We need a wall between fuel bay and engine in an unmanned aircraft, 24 a year. It also holds the engine and takes the rear leg's load. Heights are from the ground, x from the centreline, positive to port.

- Pod's inside: rounded, about 333 wide, keel at z = 392. The wing's underside is at z = 585.
- Engine: four M6 rubber mounts at x = ±62, z = 446 and 538.
- Rear leg: a strut 12 thick, edges broken 0.3, passes through at z = 399 to 429. It pushes up with 5.1 kN in a hard landing. Its lug takes two M4 from behind at x = 0, z = 440 and 454.
- Pod lining: four M4 at about x = ±72, z = 407, and x = ±148, z = 449.
- Side strips, 4 high and 14 deep, at z = 520.
- Three boxes on the rear face, each on two M3: x = ±100, z = 455 and 529; x = -140, z = 457 and 527.
- Four 20 mm grommets: x = -115, -84, -48 and 48, z = 549 to 561.

The leg decides the plate. Its strut bears on the top edge of its slot over 11.4 mm, so 5,100 N on a 3 mm plate makes about 150 MPa. Aluminium 6061-T6 yields at 276 MPa, and it won't burn as plywood would beside an engine.

Three millimetres also gives the M3 screws of the boxes a thread in the plate itself, so nobody has to hold nuts in the fuel bay. For the same reason the leg's two M4 screws go into self-clinching nuts.

The slot is 12.9 mm wide, which leaves room for scatter in the strut's thickness, and only 0.2 mm higher than the strut, so the load has little slack to take up.

The outline follows the shell less a glue line and stops at z = 582, just under the wing. That leaves a gap 3 mm high and about 200 mm long, by which petrol vapour could reach the engine, and flame the tank. So a clip-on silicone edge seal closes it. Its soft lip stands 5 mm above the top edge, so the wing presses it down by 2 mm, and it grips no more than 6 mm deep, to clear the grommets. It is bonded on with silicone sealant, because the wing slides 12 mm aft over it when fitted; its ends are cut to meet the shell and closed with the same sealant. That also fills the strut's slot and the grommets' bores once strut and leads are in. It is a neutral-curing kind, which doesn't corrode the metal. Petrol swells silicone, so any that a leak has wetted is renewed. One laser-cut blank holds all openings; tapping and reaming follow.

The model, in CadQuery:

```python
"""Firewall, lying flat: x to port, y the height from the ground, z forward from the middle of its thickness.

The numbers and the pod's functions below use the aircraft's axes instead: x to port, y aft, z up.
"""

import math
import cadquery as cq

BOND = 0.15  # glue line
LEAN = 0.03  # draft of the formed hulls at their parting
CLEAR = {3: 3.4, 4: 4.5, 5: 5.5, 6: 6.6, 8: 9}
POD = ((-1503, 5, 376, 386, 2), (-1499, 15, 366, 396, 2), (-1490, 27, 354, 408, 2), (-1473, 41, 341, 421, 2), (-1450, 54, 330, 435, 2),
       (-1370, 86, 311, 474, 2.1), (-1200, 141, 293, 531, 2.3), (-1000, 190, 279, 576, 2.5), (-850, 216, 272, 596, 2.5),
       (-600, 240, 270, 613, 2.5), (-310, 246, 286, 618, 2.5), (0, 236, 322, 620, 2.5), (270, 206, 363, 614, 2.5), (470, 167, 391, 598, 2.5),
       (620, 130, 405, 576, 2.5), (690, 104, 416, 564, 2.3), (722, 80, 429, 553, 2.1), (738, 56, 444, 540, 2))
POD_WALL = 1.6
LONGERON, LONGERON_Z = (4, 14), 520  # one longeron along the keel, one in each side
DOUBLER_SCREW = 10
DOUBLER_TURNS = (-65, -28)
CLINCH_HOLE = 5.4
FIREWALL_Y, FIREWALL, FIREWALL_TOP = 466, 3, 582  # y of its rear face
STRUT_PLATE = 12
STRUT_ROOM = 0.9
STRUT_Z = (399, 429)
STRUT_SCREW_Z = (440, 454)
CRANK_Z = 492
ISOLATORS = [(sx * 62, sz * 46) for sx in (-1, 1) for sz in (-1, 1)]
FIREWALL_HOLES, FUEL_HOLE, GROMMET_D = ((-84, 553), (-48, 561), (48, 561)), (-115, 549), 20
UNITS = {
    "Engine controller": ("fuel injection control unit 12 V 5 W with crank and head temperature inputs, and injector, spark, pump and fan outputs", (64, 44, 22), 110),
    "Ignition box": ("twin ignition module 8 V 6 W", (64, 40, 24), 160),
    "Fuel pump": ("fuel pump 12 V 10 W with filter and 3 bar regulator", (60, 30, 30), 180),
}
ON_FIREWALL = (("Engine controller", -100, CRANK_Z, 90), ("Ignition box", 100, CRANK_Z, 90), ("Fuel pump", -140, CRANK_Z, 90))  # under the cowl
FAR = 4000


def both(size):
    return -size / 2, size / 2


def row_at(rows, y):
    """The row at y, on curves that pass through the given rows without overshoot."""
    k = min(max(sum(r[0] <= y for r in rows) - 1, 0), len(rows) - 2)
    step = lambda j: rows[j + 1][0] - rows[j][0]
    rate = lambda j, i: (rows[j + 1][i] - rows[j][i]) / step(j)

    def slope(j, i):
        if j in (0, len(rows) - 1):
            return rate(min(j, len(rows) - 2), i)
        p, q, a, b = rate(j - 1, i), rate(j, i), 2 * step(j) + step(j - 1), step(j) + 2 * step(j - 1)
        return (a + b) / (a / p + b / q) if p * q > 0 else 0

    t, h = (y - rows[k][0]) / step(k), step(k)
    return [(1 + 2 * t) * (1 - t) ** 2 * rows[k][i] + t * (1 - t) ** 2 * h * slope(k, i) + t * t * (3 - 2 * t) * rows[k + 1][i] + t * t * (t - 1) * h * slope(k + 1, i) for i in range(1, 5)]


def hull_spot(rows, y, turn):
    """The outside at y, from turn -90 (keel) through 0 (widest) to 90 (crown)."""
    half, low, high, n = row_at(rows, y)
    c, s = math.cos(math.radians(turn)), math.sin(math.radians(turn))
    r = (abs(c) ** n + abs(s) ** n) ** (-1 / n)
    return cq.Vector(half * r * c, y, (low + high) / 2 + (high - low) / 2 * r * s - LEAN * half * r * abs(c) * s**3)


def hull_normal(rows, y, turn):
    along = hull_spot(rows, y + 0.1, turn) - hull_spot(rows, y - 0.1, turn)
    return along.cross(hull_spot(rows, y, turn + 0.1) - hull_spot(rows, y, turn - 0.1)).normalized()


def hull_point(rows, y, turn, inset=0.0):
    n = hull_normal(rows, y, turn)
    flat = cq.Vector(n.x, 0, n.z)
    return hull_spot(rows, y, turn) - flat * (inset / flat.dot(flat))


TURNS = [-90 + 7.5 * k for k in range(25)]


def solve(f, low, high):
    """Where f changes its sign between low and high."""
    sign = f(low) > 0
    for _ in range(22):
        mid = (low + high) / 2
        low, high = (mid, high) if (f(mid) > 0) == sign else (low, mid)
    return low


def pod_width(y, z, inset=0.0):
    return hull_point(POD, y, solve(lambda t: hull_point(POD, y, t, inset).z - z, -90, 90), inset).x


def frame_points(rows, y, thickness, inset):
    """The port side (x, z) of a hull's section, keel to crown, that fits over a plate's whole thickness."""
    middle = sum(row_at(rows, y)[1:3]) / 2
    points = []
    for t in TURNS:
        spots = [hull_point(rows, y + s, t, inset) for s in both(thickness)]
        points.append(min(((p.x, p.z) for p in spots), key=lambda p: math.hypot(p[0], p[1] - middle)))
    return points


def side_width(y):
    return min(pod_width(y, LONGERON_Z + z, POD_WALL + 0.1) for z in both(LONGERON[0]))


def doubler_screws():
    """Places (x, z) in the firewall."""
    spots = [hull_point(POD, FIREWALL_Y - FIREWALL, turn, DOUBLER_SCREW) for turn in DOUBLER_TURNS]
    return [(side * p.x, p.z) for side in (1, -1) for p in spots]


def unit_screws(name, x, y, turn):
    reach = UNITS[name][1][0] / 2 + 5
    return [(x + s * reach * math.cos(math.radians(turn)), y + s * reach * math.sin(math.radians(turn))) for s in (-1, 1)]


def make_firewall():
    y = FIREWALL_Y - FIREWALL / 2
    port = frame_points(POD, y, FIREWALL, POD_WALL + BOND)
    starboard = [(-x, z) for x, z in port[::-1]]
    knots = list(range(len(port)))
    notch_x = min(side_width(y + s) for s in both(FIREWALL)) - LONGERON[1] - 0.1 + 20

    # the forward half of the thickness, then its mirror image
    return (
        cq.Workplane("XY")
        .spline(port, parameters=knots)
        .spline(starboard, parameters=knots)
        .close()
        .extrude(FIREWALL / 2)
        # a clip-on edge seal closes the gap to the wing
        .pushPoints([(0, FIREWALL_TOP + FAR / 2)])
        .rect(FAR, FAR)
        .cutBlind(FIREWALL)
        # side longerons
        .pushPoints([(x, LONGERON_Z) for x in both(2 * notch_x)])
        .rect(40, LONGERON[0] + 0.2)
        .cutBlind(FIREWALL)
        # strut slot
        .pushPoints([(0, sum(STRUT_Z) / 2)])
        .rect(STRUT_PLATE + STRUT_ROOM, STRUT_Z[1] - STRUT_Z[0] + 0.2)
        .cutBlind(FIREWALL)
        .pushPoints(doubler_screws())
        .circle(CLEAR[4] / 2)
        .cutBlind(FIREWALL)
        .pushPoints([(0, z) for z in STRUT_SCREW_Z])
        .circle(CLINCH_HOLE / 2)
        .cutBlind(FIREWALL)
        .pushPoints([(x, CRANK_Z + z) for x, z in ISOLATORS])
        .circle(CLEAR[6] / 2)
        .cutBlind(FIREWALL)
        .pushPoints([*FIREWALL_HOLES, FUEL_HOLE])
        .circle(GROMMET_D / 2)
        .cutBlind(FIREWALL)
        .pushPoints([p for unit in ON_FIREWALL for p in unit_screws(*unit)])
        .circle(3 / 2)
        .cutBlind(FIREWALL)
        .mirror("XY", union=True)
    )


result = make_firewall()
```
